This part closes the lower end of a scooter damper and guides its 12 mm chromed rod. Measure from its outer face, inward positive.

The body's end face is at 3 mm. The body is 34 mm outside, with an M31 x 1 thread 8.5 mm deep and a smooth 28 mm bore from 15.4 mm inward.

Bought parts to house, all loaded from the oil side: wiper 12 x 16 x 3, bronze bush 12 x 18 x 10, rod seal 12 x 19 x 5 in a 5.6 mm long housing, and a 24 x 2.5 O-ring for the bore. A pressed ring, 22 mm across and 3.4 mm long, closes the seal's housing.

A rubber stop with a 19 mm nose strikes the outer face. When the wheel drops, up to 6,000 N pushes the closing ring outward. Oil reaches 105 bar. Fitters must be able to tighten the part from outside. 20,000 a year, exposed to salt and grit.

Everything goes in from the oil side, so the seats step up in size inward: 16, 18, 19 and 22 mm. Turned in one chucking, they stay in line. The wiper starts 1.5 mm behind the face, so the stop strikes metal. With that 1.5 mm, the seats add up to 23.5 mm of length.

I turn it from 6061 bar and anodise it. A 3 mm flange seats on the body. Behind it a 1.6 mm relief lets the M31 thread run home, with about 5.4 mm of thread carrying the load. To the 6,000 N I add the oil's push on the head, at most 10.5 × π / 4 × (28² − 12²) = 5,300 N. Together they give 11,300 / (π × 31 × 5.4 / 2) = 43 MPa in shear; 6061-T6 yields at about 160 MPa.

The nose is 27.9 mm, with a 24 mm O-ring groove that squeezes the cord by 20%. The groove lies over the rod seal's 19 mm seat and leaves 2.5 mm of wall. Two 3 mm holes, 22 mm apart in the outer face, take a pin spanner.

The part in CadQuery (millimetres):

```python
"""Seal head."""

from math import radians, tan
import cadquery as cq

EDGE = 0.5  # usual chamfer
HEAD_M = 31
BODY_D = 34
BORE = 28
BORE_PLAY = 0.1
HEAD_FLANGE, HEAD_BORE, PIN_HOLE_D, PIN_HOLE_L, PIN_HOLE_R = 3, 13, 3, 3, 11
HEAD_NECK_D, HEAD_NECK_L, HEAD_THREAD_Z, HEAD_GROOVE_Z = 29.4, 1.6, 11.5, 16
GROOVE_D, GROOVE_W = 24, 3.15  # for O-rings 24 x 2.5
WIPER_D, WIPER_L, WIPER_Z = 16, 3, 1.5  # behind the face that the bump stop strikes
GUIDE_D, GUIDE_L = 18, 10  # bush to ISO 2795
LIP_D = 19
LIP_SEAT_L = 5.6
RETAINER_D = 22
RETAINER_L = 3.4
GUIDE_Z = WIPER_Z + WIPER_L
LIP_Z = GUIDE_Z + GUIDE_L
RETAINER_Z = LIP_Z + LIP_SEAT_L
HEAD_L = RETAINER_Z + RETAINER_L


def wall(d, z0, z1, first=EDGE, last=EDGE):
    """A diameter from z0 to z1 with a chamfer at each end; a bore's chamfers are negative."""
    start = [(d / 2 - first, z0)] if first else []
    end = [(d / 2 - last, z1)] if last else []
    return [*start, (d / 2, z0 + abs(first)), (d / 2, z1 - abs(last)), *end]


def point(d):
    """Length of a 118 degree drill point."""
    return d / 2 / tan(radians(59))


def turned(outside, bore=None):
    """An outline revolved about Z, solid or round a bore."""
    bore = bore or [(0, outside[0][1]), (0, outside[-1][1])]
    return cq.Workplane("XZ").polyline(outside + bore[::-1]).close().revolve(360, (0, 0, 0), (0, 1, 0))


def ring(d, bore, height, z=0):
    return cq.Workplane("XY", origin=(0, 0, z)).circle(d / 2).circle(bore / 2).extrude(height)


HEAD_OUTSIDE = [*wall(BODY_D, 0, HEAD_FLANGE, 1, 0.3), *wall(HEAD_M, HEAD_FLANGE, HEAD_THREAD_Z - 1.5, 0, 0),
                *wall(BORE - BORE_PLAY, HEAD_THREAD_Z, HEAD_L, 0, 0.3)]
HEAD_INSIDE = [*wall(HEAD_BORE, 0, WIPER_Z, -0.3, 0), *wall(WIPER_D, WIPER_Z, GUIDE_Z, 0, -0.3), *wall(GUIDE_D, GUIDE_Z, LIP_Z - 1, 0, 0),
               *wall(LIP_D, LIP_Z, RETAINER_Z, 0, -EDGE), *wall(RETAINER_D, RETAINER_Z, HEAD_L, 0, -0.2)]

pin_hole = turned([*wall(PIN_HOLE_D, 0, PIN_HOLE_L, 0, 0), (0.01, PIN_HOLE_L + point(PIN_HOLE_D))])

result = (
    turned(HEAD_OUTSIDE, HEAD_INSIDE)
    .cut(ring(BODY_D, HEAD_NECK_D, HEAD_NECK_L, HEAD_FLANGE))
    .cut(ring(BODY_D, GROOVE_D, GROOVE_W, HEAD_GROOVE_Z))
    # for a pin spanner
    .cut(pin_hole.translate((PIN_HOLE_R, 0, 0)))
    .cut(pin_hole.translate((-PIN_HOLE_R, 0, 0)))
)
```
